- Carries motor and impeller of an oil cooler's fan and guides the air; 6,000 a year.
- Datum: its rear face on a steel shroud, on the fan's axis. Across is to the right, seen from in front.
- Outline and fixing follow the common 172 × 150 × 51 mm fan, with M4 screws 162 mm apart.
- Impeller: 141 mm across, from 6.5 to 40.5 mm in front of the datum, blowing forward. Tip gap 1 to 3 mm.
- Motor: 540 g, hung from the front. Flange 74 mm, register 20 mm, two M3 screws opposite each other on a 34 mm radius, the upper one 10.5 mm to the left and 32.3 mm up, and a 12.2 × 5.2 mm lead outlet centred 4 mm across and 34 mm up.
- Two 2.2 mm leads must reach the motor from outside, protected.
- An M4 earthing screw enters from behind at 46 mm across, 67 mm up.
- A name disc, 57 × 0.5 mm, shows in front.
- Torque 0.14 N·m; warm, oily air.

Barrel, struts and motor mount must stay concentric to keep the tip gap, so they are one die casting in A380. Slides form the outside between the two flanges.

The bore is 144 mm at its front and opens by 1.5° towards the rear. That is the die's draft, and it keeps the tip gap between 1.5 and 2.5 mm. In front, a 45° flare lets the air spread.

Four struts carry an 80 mm hub. They meet it off-centre. Three are 4 mm wide; the fourth is 11 mm, with a channel 5.2 mm wide and 4.5 mm deep for the two leads, which small nibs pinch in place.

The motor's seat is cast with 0.5 mm of stock, then machined to 75 mm with a 20 mm register, because casting alone would not centre the rotor well enough. The hub's plate is 3 mm thick there. Its front has a shallow recess for the disc and sunk seats for the two motor screws.

The model, in FreeCAD:

```python
"""Fan frame."""

import FreeCAD as App
import Part
from FreeCAD import Vector
from math import atan2, cos, degrees, hypot, radians, sin, sqrt, tan


def polar(r, angle):
    return r * cos(radians(angle)), r * sin(radians(angle))


def turned(x, y, angle):
    c, s = polar(1, angle)
    return x * c - y * s, x * s + y * c


M3_CLEAR, M4_CLEAR = 3.4, 4.5
FAN_D, FAN_FLATS, FAN_DEPTH, FAN_HOLES = 172, 150, 51, 162  # the standard 172 x 150 x 51 frame, holes 162 apart
BARREL_D, THROAT_D, MOUTH_D, FLARE_H = 151, 144, 162, 9
FLANGE_EDGE, FLANGE_ROOT = 3.5, 5
BORE_DRAFT, DRAFT, ROOT_R = 1.5, 3.5, 0.6
LUG_L, LUG_W, EARTH_AT, EARTH_THREAD = 12, 14, (46, 67), 4
PAD_D, PAD_H, PADS = 8, 5.6, [(35, 70.5), (55, 59)]
HUB_D, COVER_D, COVER_T = 80, 57, 0.5
HUB_SCREWS, HUB_SINK_D, HUB_SINK = [polar(34, 108), polar(-34, 108)], 6.6, 1.2
HUB_WALL, HUB_PLATE, SEAT_D, SEAT_STOCK, REGISTER_D = 2, 3, 75, 0.5, 20  # the motor's seat
STRUT_W, STRUT_OFFSET, STRUT_TURN = 4, 37, 60
RIB_W, RIB_GAP, RIB_R = 1.5, 3.8, 73.5
LEAD_STRUT_W, LEAD_OFFSET = 11, 34.5
LEAD_HOLE, LEAD_BOSS_D = 7, 10  # the leads leave through a boss behind the front flange
CHANNEL_W, CHANNEL_H, CHANNEL_FROM, CHANNEL_TO = 5.2, 4.5, 14, 70
NIB_D, NIBS = 1.6, [(1, 38), (-1, 49), (1, 60)]  # side and place of the nibs that pinch the leads
WINDOW_AT, WINDOW_L, WINDOW_W = (4, 34), 13, 6
THROAT_Z = FAN_DEPTH - FLARE_H
SEAT_Z = FAN_DEPTH - HUB_PLATE
SPREAD = FLARE_H * tan(radians(DRAFT))  # what the draft adds to each side over the height of the flare
FAN_SCREWS = [(-FAN_HOLES / 2, 0), (FAN_HOLES / 2, 0)]  # they span the flanges, so 0.8 N m at most
STRUTS = [(STRUT_TURN, LEAD_STRUT_W, LEAD_OFFSET), *[(STRUT_TURN + turn, STRUT_W, STRUT_OFFSET) for turn in (90, 180, 270)]]
LEAD_EXIT = turned(LEAD_OFFSET, CHANNEL_TO, STRUT_TURN)  # y runs outward along the wide strut
AXIS = Vector(0, 0, 1)
SEAT_SEAM = STRUT_TURN + 24  # the channel breaks into the seat here, and takes the seams away
FLARE_SEAM = STRUT_TURN + 63  # the wide strut crosses the flare here


def arc(centre, r, start, end, z):
    """An arc about a centre, from one angle to another."""
    points = []
    for angle in (start, (start + end) / 2, end):
        x, y = polar(r, angle)
        points.append(Vector(centre[0] + x, centre[1] + y, z))
    return Part.Arc(*points).toShape()


def rounded(points, r, z):
    """The outline at a distance r all round some points, which go counterclockwise."""
    arcs = []
    for before, point, after in zip(points[-1:] + points[:-1], points, points[1:] + points[:1]):
        start = degrees(atan2(point[1] - before[1], point[0] - before[0])) - 90
        end = degrees(atan2(after[1] - point[1], after[0] - point[0])) - 90
        arcs.append(arc(point, r, start, start + (end - start) % 360, z))
    edges = []
    for this, following in zip(arcs, arcs[1:] + arcs[:1]):
        edges += [this, Part.makeLine(this.Vertexes[-1].Point, following.Vertexes[0].Point)]
    return Part.Wire(edges)


def rectangle(x, y, length, width, z, angle=0):
    """A rectangle about (x, y), all turned about the origin."""
    corners = [(-1, -1), (1, -1), (1, 1), (-1, 1), (-1, -1)]
    return Part.makePolygon(
        [Vector(*turned(x + i * length / 2, y + j * width / 2, angle), z) for i, j in corners])


def raised(wire, height):
    return Part.Face(wire).extrude(Vector(0, 0, height))


def frame_outside():
    """The fan frame as a solid drum: rear flange, barrel and flared front, with flats above and below."""
    rim, barrel, front = FAN_D / 2, BARREL_D / 2, FAN_DEPTH - FLANGE_EDGE
    profile = [(0, 0), (rim, 0), (rim, FLANGE_EDGE), (barrel, FLANGE_ROOT), (barrel, THROAT_Z - 1),
               (MOUTH_D / 2 + 1, front - 0.5), (rim, front), (rim, FAN_DEPTH), (0, FAN_DEPTH)]
    points = [Vector(0, -r, z) for r, z in profile]
    edges = []
    last = points[0]
    for before, point, after in zip(points, points[1:], points[2:]):
        if barrel - 1 < -point.y < rim - 1:
            back = (before - point).normalize()
            ahead = (after - point).normalize()
            half_angle = back.getAngle(ahead) / 2
            start = point + back * (2 / tan(half_angle))
            middle = point + (back + ahead).normalize() * (2 / sin(half_angle) - 2)
            end = point + ahead * (2 / tan(half_angle))
            edges += [Part.makeLine(last, start), Part.Arc(start, middle, end).toShape()]
            last = end
        else:
            edges.append(Part.makeLine(last, point))
            last = point
    edges += [Part.makeLine(last, points[-1]), Part.makeLine(points[-1], points[0])]

    # two halves that meet between the flats, so that no seam is left on the round faces
    flats = Part.makeBox(FAN_D + 2, FAN_FLATS, FAN_DEPTH, Vector(-FAN_D / 2 - 1, -FAN_FLATS / 2, 0))
    half = Part.Face(Part.Wire(edges)).revolve(Vector(0, 0, 0), AXIS, 180).common(flats)
    drum = half.fuse(half.rotated(Vector(0, 0, 0), AXIS, 180)).removeSplitter()

    details = [raised(rounded(FAN_SCREWS, (PAD_D + 1) / 2, 0), PAD_H)]
    for x, y in PADS:
        for side in (-x, x):
            details.append(raised(rounded([(side, -y), (side, y)], PAD_D / 2, 0), PAD_H))
    x, y = LEAD_EXIT
    details.append(raised(rounded([(x, y - LEAD_BOSS_D), (x, y)], LEAD_BOSS_D / 2, THROAT_Z), FLARE_H))
    for detail in details:
        drum = drum.fuse(detail).removeSplitter()
    return drum


def on_flare(edge):
    """Whether an edge is the root of a strut, rib or lug on the 45 degree flare."""
    x, y, z = edge.valueAt(edge.getParameterByLength(edge.Length / 2))
    return (not isinstance(edge.Curve, Part.Circle) and abs(y) < THROAT_D / 2
            and abs(hypot(x, y) - THROAT_D / 2 - z + THROAT_Z) < 0.01)


def hub_and_struts(z, spread):
    """The outline of the hub and its struts, grown all round by the spread."""
    hub, root, end = HUB_D / 2 + spread, 1.5 - spread, FAN_D / 2 + spread
    edges = []
    hub_angle = STRUT_TURN
    for turn, width, at in STRUTS:
        near, far = at - width / 2 - spread, at + width / 2 + spread
        foot = 0  # the wide strut's outer side is tangent to the hub
        if turn != STRUT_TURN:
            x = far + root
            foot = sqrt((hub + root)**2 - x**2)
            lean = turn + degrees(atan2(foot, x))
            edges += [
                arc((0, 0), hub, hub_angle, lean, z),
                arc(turned(x, foot, turn), root, lean + 180, turn + 180, z),
            ]
        x = near - root
        y = sqrt((hub + root)**2 - x**2)
        hub_angle = turn + degrees(atan2(y, x))
        sides = [(far, foot), (far, end), (near, end), (near, y)]
        edges += Part.makePolygon([Vector(*turned(*point, turn), z) for point in sides]).Edges
        edges.append(arc(turned(x, y, turn), root, turn, hub_angle - 180, z))
    edges.append(arc((0, 0), hub, hub_angle - 360, STRUT_TURN, z))
    return Part.Wire(edges)


def frame_outlet():
    """The air's way out: the flare, less the hub, the struts with their ribs, and the screw lugs."""
    flats = Part.makeLoft([
        rectangle(0, 0, FAN_D, THROAT_D + 0.5, THROAT_Z),
        rectangle(0, 0, FAN_D + 2 * SPREAD, THROAT_D + 0.5 + 2 * SPREAD, FAN_DEPTH),
    ], True)
    flare = Part.makeCone(THROAT_D / 2, MOUTH_D / 2, FLARE_H, Vector(0, 0, THROAT_Z))
    flare = flare.rotated(Vector(0, 0, 0), AXIS, FLARE_SEAM)

    spider = Part.makeLoft([hub_and_struts(FAN_DEPTH, 0), hub_and_struts(THROAT_Z, SPREAD)], True)
    details = []
    for turn, width, at in STRUTS:
        for x in (at - width / 2 - RIB_GAP, at + width / 2 + RIB_GAP):
            y = sqrt(RIB_R**2 - x**2) + FAN_D / 16
            details.append(Part.makeLoft([
                rectangle(x, y, RIB_W, FAN_D / 8, FAN_DEPTH, turn),
                rectangle(x, y, RIB_W + 2 * SPREAD, FAN_D / 8 + 2 * SPREAD, THROAT_Z, turn),
            ], True))
    for x, y in FAN_SCREWS:
        i, j = LUG_L / 2 - 2, LUG_W / 2 - 2
        corners = [(x - i, y - j), (x + i, y - j), (x + i, y + j), (x - i, y + j)]
        details.append(Part.makeLoft(
            [rounded(corners, 2, FAN_DEPTH), rounded(corners, 2 + SPREAD, THROAT_Z)], True))
    outlet = flats.common(flare).cut(spider.fuse(details))
    return outlet.makeFillet(ROOT_R, [e for e in outlet.Edges if on_flare(e)])


def drafted_slot(ends, width, depth):
    """A slot that goes down from the front and narrows by the draft."""
    less = depth * tan(radians(DRAFT))
    return Part.makeLoft(
        [rounded(ends, width / 2, FAN_DEPTH), rounded(ends, width / 2 - less, FAN_DEPTH - depth)], True)


def frame_casting():
    bore = Part.makeCone(THROAT_D / 2 + THROAT_Z * tan(radians(BORE_DRAFT)), THROAT_D / 2, THROAT_Z)

    seat_r, seat_h = HUB_D / 2 - HUB_WALL + 0.3, SEAT_Z - SEAT_STOCK - THROAT_Z
    seat = Part.makeCone(seat_r, seat_r - seat_h * tan(radians(DRAFT)), seat_h, Vector(0, 0, THROAT_Z))
    seat = seat.makeFillet(1, [e for e in seat.Edges if e.BoundBox.ZMin > THROAT_Z + seat_h - 0.1])
    seat = seat.rotated(Vector(0, 0, 0), AXIS, SEAT_SEAM)

    channel = drafted_slot(
        [turned(LEAD_OFFSET, y, STRUT_TURN) for y in (CHANNEL_FROM, CHANNEL_TO)], CHANNEL_W, CHANNEL_H)
    channel = channel.makeFillet(
        0.8, [e for e in channel.Edges if e.BoundBox.ZMax < FAN_DEPTH - CHANNEL_H + 0.1])

    nib = Part.makeCone(NIB_D / 2 + 0.3, NIB_D / 2, CHANNEL_H + 0.5, Vector(0, 0, FAN_DEPTH - CHANNEL_H - 0.5))
    nibs = []
    for side, y in NIBS:
        at = turned(LEAD_OFFSET + side * CHANNEL_W / 2, y, STRUT_TURN)
        into_wall = STRUT_TURN if side > 0 else STRUT_TURN + 180  # hides the seam
        nibs.append(nib.rotated(Vector(0, 0, 0), AXIS, into_wall).translated(Vector(*at, 0)))

    depth = FLARE_H + 1
    x, y = WINDOW_AT
    reach = (WINDOW_L - WINDOW_W) / 2
    window = drafted_slot([(x - reach, y), (x + reach, y)], WINDOW_W, depth)
    lead_hole = Part.makeCone(
        LEAD_HOLE / 2, LEAD_HOLE / 2 - depth * tan(radians(DRAFT)), depth,
        Vector(*LEAD_EXIT, FAN_DEPTH), Vector(0, 0, -1))

    casting = frame_outside().cut(frame_outlet()).cut(bore).cut(seat).cut(channel)
    casting = casting.fuse(nibs).cut(window).cut(lead_hole)

    holes = [Part.makeCylinder((COVER_D + 0.4) / 2, COVER_T, Vector(0, 0, FAN_DEPTH - COVER_T))]
    for x, y in FAN_SCREWS:
        holes.append(Part.makeCylinder(M4_CLEAR / 2, FAN_DEPTH, Vector(x, y, 0)))
    for x, y in HUB_SCREWS:
        holes.append(Part.makeCylinder(M3_CLEAR / 2, FAN_DEPTH, Vector(x, y, 0)))
        holes.append(Part.makeCylinder(HUB_SINK_D / 2, HUB_SINK, Vector(x, y, FAN_DEPTH - HUB_SINK)))
    for hole in holes:
        casting = casting.cut(hole)
    return casting


result = (
    frame_casting()
    .cut(Part.makeCylinder(SEAT_D / 2, SEAT_Z).rotated(Vector(0, 0, 0), AXIS, SEAT_SEAM))
    .cut(Part.makeCylinder(REGISTER_D / 2, FAN_DEPTH))
    .cut(Part.makeCylinder(EARTH_THREAD / 2, PAD_H, Vector(*EARTH_AT, 0)))
    .removeSplitter()
)
Part.show(result)
```
